Four of these hold the battery under a drone: the pack is lifted over their heads and slid 5 mm until they grip. Taking z = 0 at the floor of the recess in which one sits (z up, mm), the recess is 6.8 across and 1.2 deep, a 3.4 hole leads up through 1.3 of plastic, and M3 thread in the aluminium frame follows from z = 1.3 to 5.1. The pack's hook plate lies between z = -1.4 and -3.4, with an entry hole of 7 and a slot 4.5 wide whose lower face ramps by 0.7, so that the head draws the pack up; a cap closes the pocket below at z = -5.9. A 20 g knock can pull 70 N on one stud; packs are changed daily in wet and grit, and 40,000 studs are needed a year.

Daily sliding in grit rules out a plastic or plated hook, so I take stainless 304. At 40,000 a year cold heading tempts, but head, neck and collar start as 170 mm³ of blank: 31 mm of the 2.65 mm wire on which an M3 thread is rolled, or nearly 12 diameters, where two blows gather about 4.5. Wire thick enough to gather, 3.7 mm, would have to lose half its area at the shank, too much for 304 in those blows. The neck lies between two larger diameters, where no heading die can reach, and would need turning anyway. So the whole stud is turned from bar on an automatic lathe, and its thread rolled there.

The head is 6.4 mm across, which passes the 7 mm entry with 0.3 mm all round and overlaps the slot by about 1 mm on each side. Its upper face stands at z = -3.5, 0.1 mm under the hook plate when the pack is home, and its edge is chamfered to climb the ramp. The neck is 4 mm, with 0.25 mm of play on either side in the slot.

A collar as wide as the head fills the recess and seats the stud, so tightening doesn't depend on the thread's end. The M3 thread is the weakest section: 70 N on 5 mm² is 14 MPa. A 1 mm slot across the head takes the screwdriver.

CAD program (CadQuery, mm):

```python
"""Battery stud."""

import cadquery as cq

STUD_D, STUD_HEAD, STUD_NECK, STUD_COLLAR, STUD_THREAD = 6.4, (-5.3, -3.5), 4, -1.1, 5
LEAD_IN = 0.3

r, end = STUD_D / 2, STUD_HEAD[0]

stud = (
    cq.Workplane("XZ")
    .polyline([
        (0, end),
        (r - 0.3, end),
        (r, end + 0.3),
        (r, STUD_HEAD[1] - LEAD_IN),
        (r - LEAD_IN, STUD_HEAD[1]),
        (STUD_NECK / 2, STUD_HEAD[1]),
        (STUD_NECK / 2, STUD_COLLAR),
        (r, STUD_COLLAR),
        (r, 0),
        (1.5, 0),
        (1.5, STUD_THREAD - 0.3),
        (1.2, STUD_THREAD),
        (0, STUD_THREAD),
    ])
    .close()
    .revolve(360, (0, 0), (0, 1))
    .cut(cq.Workplane("XY", origin=(0, 0, end)).box(8, 1, 2))
)

result = stud
```
